- Closes the front of a soccer robot's torso and takes its falls on the chest: 1,600 N, at worst on a hard floor.
- Datum: middle of the upper frame tray's front edge, on its top face; y rearward, z up, mm.
- Upper tray: aluminium, 1.5 thick, 121.7 wide, with M3 nuts under x ±48, y 15.
- Lower tray: same width and front edge, underside at z -56.55.
- M3 nuts in the trays' sides at y 10, z -10.5 and -46.05.
- Side walls: outer faces 125.7 apart, starting at y 22. The cover continues their line.
- Neck and shoulder servos start at y 25, above the tray.
- A thin white plate wraps the front and sides; its bends have a 2 mm inside radius.
- Elbow screws pass 66.1 from the middle.
- Four robots a year, no budget for moulds.

Without a mould, a shell with ribs inside is a job for printing: ABS, face down. It is open below and behind, and slides on from the front. The front and roof are 2 mm thick and the sides 1.8. At 24.6 mm deep it stops 0.4 mm short of the walls.

A thin shell can't take 1,600 N by itself. A ledge 12 mm high fills the 3 mm between the outer face and the tray's edge, so the blow goes straight into the aluminium at 1,600 / (1.5 x 121) = 9 MPa.

The roof stands 5.8 mm above the tray. Under each top screw an 8 mm wide rib fills that gap, as tightening would otherwise bend the roof. The two front corners are chamfered by 1.3 mm to make room for the white plate's 2 mm bends; the bond takes up the last 0.1 mm. The sides stay flush with the walls, clear of the elbows.

The model, in OpenSCAD:

```openscad
// Front cover. The origin lies on the floor between the robot's feet; the brief's datum is at (0, -37, 350.2).
// The deck is the upper tray, the pelvis the lower one.

$fn = 96;
eps = 0.01;

SERVO_W = 35.6;
FLANGE_SPAN = 31.5;
DISC_SPAN = 41.8;
DISC_FACE = DISC_SPAN / 2;
FLANGE_FACE = FLANGE_SPAN / 2;
FORK_T = 2;
COVER_T = 2;
M3_CLEAR = 3.4;
SEAM = 0.4;
PRINT_SLIP = 0.2;
THIGH = 93;
SHIN = 93;
SOLE_T = 6;
FOOT_FORK_RISE = 34;
YOKE_RISE = 31;
ANKLE_Z = SOLE_T + FOOT_FORK_RISE;
KNEE_Z = ANKLE_Z + SHIN;
HIP_Z = KNEE_Z + THIGH;
YAW_Z = HIP_Z + YOKE_RISE + DISC_FACE;
PELVIS_Z = YAW_Z + FLANGE_FACE;  // its underside
SHOULDER_Z = 368.5;
SHOULDER_DISC_X = 66;
DECK_GAP = 0.5;
DECK_Z = SHOULDER_Z - SERVO_W / 2 - DECK_GAP;  // its top; the deck slides out rearward under the shoulder servos
PITCH_X = SHOULDER_DISC_X - DISC_FACE;
WALL_X = PITCH_X + FLANGE_FACE;  // the walls' inner face
TORSO_X = WALL_X + FORK_T;
FRAME_FRONT = -37;
WALL_FRONT = -15;
LIP_HOLE = 10.5;
FRONT_SCREW = -27;
SCREW_LEVELS = [PELVIS_Z + LIP_HOLE, DECK_Z - LIP_HOLE];
CHEST_Y = -40;
CHEST_TOP = 358;
TOP_SCREWS = [for (s = [1, -1]) [s * 48, -22]];
TOP_RIB = 8;
LEDGE_H = 12;
CHAMFER = 1.3;

depth = WALL_FRONT - SEAM - CHEST_Y;
height = CHEST_TOP - PELVIS_Z;

// a box centred on x, that starts at y = 0 and z = 0
module seated_box(size) {
    translate([-size.x / 2, 0, 0]) cube(size);
}

module body() {
    translate([0, CHEST_Y, PELVIS_Z])
        linear_extrude(height)
            polygon([
                [-TORSO_X + CHAMFER, 0], [TORSO_X - CHAMFER, 0],
                [TORSO_X, CHAMFER], [TORSO_X, depth],
                [-TORSO_X, depth], [-TORSO_X, CHAMFER]
            ]);
}

// the hollow behind the cover, less the ribs and the ledge that stand in it
module hollow() {
    difference() {
        translate([0, CHEST_Y + COVER_T, PELVIS_Z - eps])
            seated_box([2 * (WALL_X + PRINT_SLIP), depth, height - COVER_T + eps]);

        // ribs that stand on the deck under the top screws
        for (spot = TOP_SCREWS)
            translate([spot.x, CHEST_Y, DECK_Z])
                seated_box([TOP_RIB, depth + COVER_T + eps, CHEST_TOP - DECK_Z]);

        // a ledge butts on the deck's edge, and takes a fall on the chest at 9 MPa
        translate([0, CHEST_Y, CHEST_TOP - LEDGE_H])
            seated_box([2 * TORSO_X, FRAME_FRONT - CHEST_Y, LEDGE_H]);
    }
}

difference() {
    body();
    hollow();

    for (spot = TOP_SCREWS)
        translate([spot.x, spot.y, DECK_Z - eps])
            cylinder(d = M3_CLEAR, h = CHEST_TOP - DECK_Z + 2 * eps);

    for (z = SCREW_LEVELS)
        translate([0, FRONT_SCREW, z])
            rotate([0, 90, 0])
                cylinder(d = M3_CLEAR, h = 2 * (TORSO_X + eps), center = true);
}
```
